Needed: 150 a year of the piece that joins a post to the round work table of a bonding machine. The operator moves table and load by hand, so weight counts.

Heights are from the post's top face, about the post's axis.

- The post's top is a ring, Ø64 outside and Ø40 inside.
- The table is a ground steel disc, Ø230 and 5 thick. Its underside lies at 10 and must be held flat.
- Three M4 screws pass down through the table into the post, on a radius of 26.
- A heated workholder of 2 kg slides all over the table, out to its edge.
- A fixed cover lies 2 below the post's top face, so nothing may hang down.
- Clean, dry room.

The table is thin, and a 2 kg load can stand at its edge, so it wants support far out. I use a disc of Ø208, which leaves only 11 mm of table overhanging.

It is turned from a sawn disc of 6061. The table rests on two raised lands: a rim 10 mm wide, and a hub of Ø64 over the post. Both are faced in one cut, so they share a plane and the screws don't bend the table. Between them the top is recessed by 5 mm, which takes off about 0.33 kg and leaves roughly 0.55 kg to move. In steel it would be about 1.6 kg.

The underside is flat and stays above the cover. A Ø40 bore matches the post's, and three 4.5 mm holes let the table's screws through to the post, so one set of screws clamps both pieces.

The part in build123d (millimetres):

```python
"""Table carrier. The z axis is the post's axis, and z = 0 is the bench: the post's top face lies at z = 110."""

import math
from collections import namedtuple
from build123d import *

UP = (0, 0, 1)
RIGHT = (1, 0, 0)
BACK = (0, 1, 0)
HERE = Location()
CUT = Mode.SUBTRACT
Screws = namedtuple("Screws", "standard d length places frame", defaults=[HERE])  # places: under the heads, or at the top of countersunk ones, in frame


def at(x, y, z, way=UP):
    """A place whose z axis points along way."""
    return Location(Plane((x, y, z), x_dir=BACK if abs(way[0]) == 1 else RIGHT if way[0] == 0 else None, z_dir=way))


def sin(degrees):
    return math.sin(math.radians(degrees))


def cos(degrees):
    return math.cos(math.radians(degrees))


def round_about(radius, count, start=0):
    return [(radius * cos(start + 360 * k / count), radius * sin(start + 360 * k / count)) for k in range(count)]


CLEARANCE = {1.6: 1.8, 2: 2.4, 2.2: 2.5, 2.5: 2.9, 2.9: 3.4, 3: 3.4, 3.5: 3.9, 4: 4.5, 4.2: 4.8, 5: 5.5, 6: 6.6, 8: 9}
TABLE_Z = 125
TABLE_SHIFT = 2
TABLE_Y = -5
STAGE = Pos(TABLE_SHIFT, TABLE_Y, 0)
TABLE_T = 5
CARRIER_D = 208
CARRIER_Z = 110
POST_D = 64
TABLE_SCREWS = Screws("ISO10642", 4, 25, [at(x, y, TABLE_Z - 0.2) for x, y in round_about(26, 3, 90)], STAGE)


def outline(points):
    """A face through corners (u, v) or (u, v, radius)."""
    with BuildSketch() as sketch:
        turn = sum(a[0] * b[1] - b[0] * a[1] for a, b in zip(points, [*points[1:], points[0]]))
        Polygon(*[p[:2] for p in (points if turn > 0 else points[::-1])], align=None)
        for u, v, radius in (p for p in points if len(p) == 3 and p[2] > 0):
            fillet(sketch.vertices().sort_by_distance((u, v, 0))[0], radius)
    return sketch.face()


def boss(places, d, start, end, mode=Mode.ADD):
    """Cylinders between two heights on the z axis of each place."""
    with Locations(*[place * Pos(0, 0, (start + end) / 2) for place in (places if isinstance(places, list) else [places])]):
        Cylinder(d / 2, abs(end - start), mode=mode)


def bore(places, d, start, end):
    boss(places, d, start, end, CUT)


def turned(profile, mode=Mode.ADD, place=HERE):
    """Revolves an outline of (radius, z) about the z axis of a place."""
    revolve(place * (Plane.XZ * outline(profile)), Axis.Z.located(place), mode=mode)


def seats(screws, piece):
    """The screws' places as a piece sees them; piece is its own place, if that isn't the screws' frame."""
    return [place if piece is None else piece.inverse() * screws.frame * place for place in screws.places]


def cleared(screws, piece=None, sunk=0, depth=0):
    """Clearance holes for these screws, with their countersinks, or with counterbores as deep as sunk."""
    places = seats(screws, piece)
    bore(places, CLEARANCE[screws.d], 0, -(depth or screws.length))
    if screws.standard == "ISO10642":
        with Locations(*[place * Pos(0, 0, -0.31 * screws.d) for place in places]):
            Cone(screws.d / 2, 1.12 * screws.d, 0.62 * screws.d, mode=CUT)
    if sunk:
        bore(places, 2 * screws.d + (0.7 if screws.standard == "TAPPING" else 0.5 if screws.d < 4 else 0 if screws.d < 6 else -1), 0, sunk)


rim, top = CARRIER_D / 2, TABLE_Z - TABLE_T
with BuildPart() as carrier:
    turned([(20, CARRIER_Z), (rim, CARRIER_Z, 1), (rim, top), (rim - 10, top), (rim - 10, top - 5), (POST_D / 2, top - 5), (POST_D / 2, top), (20, top)])
    cleared(TABLE_SCREWS)

result = carrier.part
```
